Design the piece that joins the two side plates of a small excavator's stick and also closes the top of its bucket. The bucket doesn't move on the stick.

Datum: stick pivot, on the centre line, x towards the bucket.

- Side plates: 3 mm thick, 28 mm apart inside, with slots 9.9 × 2.9 mm centred at x 22.5 and 58. From x 71 to 83 each has an open fork 3.1 mm high.
- Bucket cheeks: 3 mm thick, 45 mm apart inside, with slots 4.9 × 2.9 mm centred at x 81.
- The edge of the bucket's uppermost back slat crosses the underside line of the roof at x 91.4 and can support it.
- The boom's end sweeps a radius of 8 mm about the pivot. The boom is 14 mm deep, and at full curl the stick's underside folds towards it until their centre lines are 44.5° apart.
- Worst load: 10 N at the teeth, which bends the stick with 0.44 N m at x 71.
- No glue. 20,000 a year.

One flat piece can do both jobs, since the web and the roof lie in the same plane. That saves a joint just where the bucket's load enters the stick. It is laser-cut from 3 mm plywood.

The narrow part is 28 mm wide and starts at x 14, 6 mm clear of the boom's end. The boom's flank comes closer: at full curl the gap is 14 × sin 44.5° − 1.5 × cos 44.5° − 7 = 1.7 mm, so the web can't start much nearer the pivot. At x 71, where the forks begin, it widens to 45 mm to fill the bucket. The section there has 28 × 3² / 6 = 42 mm³, so 0.44 N m gives 10.5 MPa even if the forks gave no help. Three-ply of this thickness bears that easily along its face grain but barely across it, so the piece must be cut with the face grain along x.

Two 10 mm tenons a side hold the stick plates, and a 5 mm tenon a side holds the cheeks. All have 0.5 mm chamfers and end flush outside. The roof stops at x 91.4, where its lower edge bears on the slat. That contact takes the digging moment off the small roof tenons.

CAD program (build123d, mm):

```python
"""Stick web. Joins the stick plates; its wide end is the bucket's roof.

x = 0 is the stick pivot; z = 0 is the underside, half a sheet below the stick's centre line.
"""

import math
from build123d import *

SHEET = 3  # as each batch measures: the tenon lengths, the narrow part's width and the roof's end follow it
TENON_LEAD_IN = 0.5
WIDE_TENON = 10
NARROW_TENON = 5
SIDE_PLAY = 0.5  # between plates that swing past each other
CRADLE_GAP = 14
BOOM_GAP = CRADLE_GAP + 2 * (SHEET + SIDE_PLAY)
TOWER_GAP = BOOM_GAP + 2 * (SHEET + SIDE_PLAY)
STICK_GAP = TOWER_GAP
BUCKET_GAP = 45
WEB_START = 14
WEB_TENONS_AT = (22.5, 58)
ROOF_START = 71  # where the web widens
ROOF_TENON_AT = 81
ROOF_R = 21.5  # from the centre of the bucket's round back up to the middle of the roof's sheet
BUCKET_CENTRE = (83.5, -ROOF_R)
SLAT_ANGLES = (47.5, 2.5)
SLAT_W = 15.4
ROOF_END = BUCKET_CENTRE[0] + ((ROOF_R - SHEET / 2) * math.cos(math.radians(SLAT_ANGLES[0])) - SLAT_W / 2) / math.sin(math.radians(SLAT_ANGLES[0]))


def add_span(start, end, width):
    with Locations(((start + end) / 2, 0)):
        Rectangle(end - start, width)


def add_tenons(places, tenon, gap):
    with Locations(*[(x, 0) for x in places]):
        Rectangle(tenon, gap + 2 * SHEET)
    chamfer(vertices(Select.LAST).filter_by(lambda v: abs(v.Y) > (gap + SHEET) / 2), TENON_LEAD_IN)


with BuildPart() as web:
    with BuildSketch():
        add_span(WEB_START, ROOF_START, STICK_GAP)
        add_span(ROOF_START, ROOF_END, BUCKET_GAP)
        add_tenons(WEB_TENONS_AT, WIDE_TENON, STICK_GAP)
        add_tenons([ROOF_TENON_AT], NARROW_TENON, BUCKET_GAP)
    extrude(amount=SHEET)

result = web.part
```
